A circuit board with a motion sensor has to float on four posts, so that rotor vibration, from about 370 Hz in the hover upward, reaches it weakened. You are designing the piece between board and post.

Measure from the post's shoulder, which is 3.8 mm across. A spigot 2.9 mm in diameter rises 4.0 mm from it. The board is 1.2 mm thick with its underside at 1.2, and has a 3.6 mm hole round each spigot, which is open over 2.5 mm on its outer side. Another part comes down to 4.0 and covers at least some of the top. The board weighs about 5 g and may never touch the post. The piece is put into the board first, then both are lowered on the posts. Motors nearby get hot. 20,000 a year.

Only something soft in every direction will isolate the sensor, and it must stay soft near hot motors: a very soft silicone, Shore 00-30, moulded as a liquid.

The shape is a sleeve with a groove. The groove is 1.2 mm tall, and its floor is 3.2 mm across. A ridge round the floor's middle, 0.3 mm tall, reaches 3.6 mm and fits the board's hole. Flanges of 4.6 mm overlap the board by 0.5 mm round the hole and hold it; the sleeve is squeezed in sideways, through the hole's open side. The lower flange is 1.2 mm thick, which sets the board's height.

The bore is 2.8 mm, 0.1 mm under the spigot, so the sleeve grips while the board is handled. Between board and post remain 0.35 mm of rubber at the ridge, and a wall of about 0.2 mm above and below it.

The sleeve is 4.2 mm tall in a space of 4.0, so the part above squeezes it by 0.2 mm and the board can't rattle. The outer edges of both flanges are rounded by 0.5 mm. The same softness lets the lower flange strip out of the mould without a split core.

In an ordinary silicone a sleeve with a plain groove, 3.6 mm across, misses its main need, because its wall of 0.35 mm is stiff sideways. At 30 Shore A, about 1.1 MPa, one sleeve has at least π × 1.6 × 1.2 × 1.1 / 0.35 = 19 N/mm, and four have 76 N/mm. A 5 g board then resonates at 620 Hz or higher, and vibration is weakened only above 1.4 times that, 880 Hz or more, instead of from 370 Hz. So the material is a silicone of Shore 00-30, about 0.07 MPa, which is poured or injected as a liquid, not pressed.

That alone isn't enough. Four sleeves with the plain groove then have 5 N/mm if the rubber bulges freely, but a wall 1.2 mm tall and 0.35 mm thick, gripped between board and spigot, hardly can. It is 4/3 × (1 + (1.2 / 0.7)²), about 5 times, as stiff, and with 25 N/mm the board resonates near 360 Hz, right at the hover. So the groove's floor is also cut back to 3.2 mm across, except for a ridge round its middle, 0.3 mm tall, which still reaches 3.6 mm. On the spigot the ridge stands out by about 0.15 mm and is 4/3 × (1 + (0.3 / 0.3)²) = 2.7 times as stiff as if it bulged freely: π × 1.7 × 0.3 × 0.07 × 2.7 / 0.15 = 2 N/mm. Four sleeves then have 8 N/mm, the board resonates near 200 Hz, and vibration is weakened from about 280 Hz, below the hover's 370 Hz.

CAD program (FreeCAD, mm):

```python
"""Grommet, of silicone of Shore 00-30, moulded as a liquid."""

import FreeCAD as App
import Part
from FreeCAD import Vector

POST_TOP = 14.6
SPIGOT_D = 2.9
FLIGHT_Z = 15.8
FLIGHT_T = 1.2
GROMMET_HOLE = 3.6
GROMMET_D = 4.6
GROOVE_D, RIDGE_H = 3.2, 0.3  # the groove's floor, and the ridge round its middle that alone fills the board's hole, to be soft sideways
RIM_Z = 18.6  # underside of the part above; like POST_TOP and FLIGHT_Z, measured from 14.6 below the post's shoulder
GROMMET_H, GROMMET_BORE = RIM_Z - POST_TOP + 0.2, SPIGOT_D - 0.1  # free sizes: it grips its post, and the stack squeezes it


def half_section(points):
    """A turned piece's outline (radius, height), to be revolved about z."""
    return Part.Face(Part.makePolygon([Vector(r, 0, z) for r, z in points + points[:1]]))


bore, waist, rim = GROMMET_BORE / 2, GROMMET_HOLE / 2, GROMMET_D / 2
under, over, top = FLIGHT_Z - POST_TOP, FLIGHT_Z + FLIGHT_T - POST_TOP, GROMMET_H
groove, low, high = GROOVE_D / 2, (under + over - RIDGE_H) / 2, (under + over + RIDGE_H) / 2  # the ridge lies between low and high
grommet = half_section([(bore, 0), (rim, 0), (rim, under), (groove, under), (groove, low), (waist, low), (waist, high), (groove, high), (groove, over), (rim, over), (rim, top), (bore, top)]).revolve(Vector(0, 0, 0), Vector(0, 0, 1), 360)
grommet = grommet.makeFillet(0.5, [e for e in grommet.Edges if isinstance(e.Curve, Part.Circle) and e.Curve.Radius > waist + 0.1 and not 0.1 < e.Curve.Center.z < top - 0.1])

result = grommet
Part.show(result)
```
